Three live upright bars in a 480 V switchboard have to be held apart and off the earthed steel, by five supports a section, 5,000 a year. The bars are 50 wide and 10 thick, lie flat side by side at 101.6 mm pitch, and are each fixed by an M6 screw from the front. Their backs must stand 27.5 mm in front of the two steel rails, which have M6 threads 185 mm either side of the middle and webs 407 mm apart. A short circuit drives each bar sideways with up to 2.3 kN at a support. UL 891 asks for 50.8 mm over surfaces between phases. The bars run warm, and their screws must stay tight for decades.

It must insulate, stay stiff when warm and resist tracking, so I press it from glass-polyester moulding compound. The base is 400 x 28 x 10 mm and fits between the rails' webs. A wall 10 mm thick stands on it.

Screws alone shouldn't take 2.3 kN sideways. The wall therefore rises 8 mm past the bars' backs as horns, with a notch 50.8 mm wide for each bar. The horn sees 2,300 / (8 x 9.2) = 31 MPa in bearing. Between two bars the horn is itself 50.8 mm wide, which gives exactly the surface distance required.

Each screw goes into a blind brass insert, moulded into a 20 mm boss. The insert stands 0.5 mm proud, so the bar is clamped on brass and the joint can't slacken as the plastic creeps. A groove round the insert fills with resin and holds it against pull-out.

The model, in build123d:

```python
"""Bus support. A glass-polyester comb: each bar is screwed to an insert in a boss, and lies between two horns that take the fault force."""

from build123d import *

FRAME_T = 2.5
CLEAR = 7
DRAFT = 1
CROSS_FRONT_Y = 197.5
BAR_W, BAR_T, BUS_Y, PHASE_PITCH = 50, 10, 157.5, 101.6
BUS_BACK = BUS_Y + BAR_T
SUPPORT_L, SUPPORT_W, SUPPORT_BASE, SUPPORT_WALL, SUPPORT_BOSS, SUPPORT_HORN = 400, 28, 10, (310, 10), 20, 8
RAIL_BACK_X = 185
SUPPORT_Y, SUPPORT_NOTCH = CROSS_FRONT_Y - FRAME_T, BAR_W + 0.8
SUPPORT_SEAT = SUPPORT_Y - BUS_BACK
INSERT_D, INSERT_L, INSERT_WAIST, INSERT_PROUD = 10, 20, 8.5, 0.5  # a blind brass insert with a groove that the resin fills; the bar bears on it
BAR_X = {"A": -PHASE_PITCH, "B": 0, "C": PHASE_PITCH, "N": 320}
SIDES = (-1, 1)
DOWN = (Align.CENTER, Align.CENTER, Align.MAX)


def pierce(plane, spots, d, reach=8):
    """Cuts round holes, to this reach on both sides of the plane."""
    with Locations(*[plane.location * Pos(*spot) for spot in spots]):
        Cylinder(d / 2, 2 * reach, mode=Mode.SUBTRACT)


def block(xs, width, zs, ys=(0,), draft=0, mode=Mode.ADD, r=0):
    """Adds or cuts blocks between two x, centred on each y, which narrow by the draft from the first z to the second."""
    with BuildSketch(Plane.XY.offset(zs[0])) as plan:
        with Locations(*[((xs[0] + xs[1]) / 2, y) for y in ys]):
            RectangleRounded(abs(xs[1] - xs[0]), width, r) if r else Rectangle(abs(xs[1] - xs[0]), width)
    rise(plan, zs, draft, mode)


def boss(spots, d, zs, draft=0, mode=Mode.ADD):
    """Adds or cuts round posts, which narrow by the draft from the first z to the second."""
    with BuildSketch(Plane.XY.offset(zs[0])) as plan:
        with Locations(*spots):
            Circle(d / 2)
    rise(plan, zs, draft, mode)


def rise(plan, zs, draft, mode):
    extrude([f if zs[1] > zs[0] else -f for f in plan.sketch.faces()], amount=abs(zs[1] - zs[0]), taper=draft, mode=mode)


def about(middle, length):
    return middle - length / 2, middle + length / 2


def mirrored(xs, ys):
    return [(s * x, y) for s in SIDES for x in xs for y in ys]


def insert_outside(mode=Mode.ADD):
    """Adds an insert's body under z = 0, or cuts its room."""
    Cylinder(INSERT_WAIST / 2, INSERT_L, align=DOWN, mode=mode)
    with Locations((0, 0, 0), (0, 0, -0.6 * INSERT_L)):
        Cylinder(INSERT_D / 2, 0.4 * INSERT_L, align=DOWN, mode=mode)


bars, top = [(BAR_X[phase], 0) for phase in "ABC"], SUPPORT_SEAT - INSERT_PROUD
with BuildPart() as support:
    block((-SUPPORT_L / 2, SUPPORT_L / 2), SUPPORT_W, (0, SUPPORT_BASE), draft=DRAFT, r=4)
    block((-SUPPORT_WALL[0] / 2, SUPPORT_WALL[0] / 2), SUPPORT_WALL[1], (SUPPORT_BASE, SUPPORT_SEAT + SUPPORT_HORN), draft=DRAFT, r=2)
    boss(bars, SUPPORT_BOSS, (SUPPORT_BASE, top), DRAFT)
    for x, _ in bars:
        block(about(x, SUPPORT_NOTCH), SUPPORT_W, (SUPPORT_SEAT + SUPPORT_HORN, top), draft=DRAFT, mode=Mode.SUBTRACT)
    with Locations(*[(x, 0, SUPPORT_SEAT) for x, _ in bars]):
        insert_outside(Mode.SUBTRACT)
    pierce(Plane.XY, mirrored([RAIL_BACK_X], [0]), CLEAR, SUPPORT_SEAT)

result = support.part
```
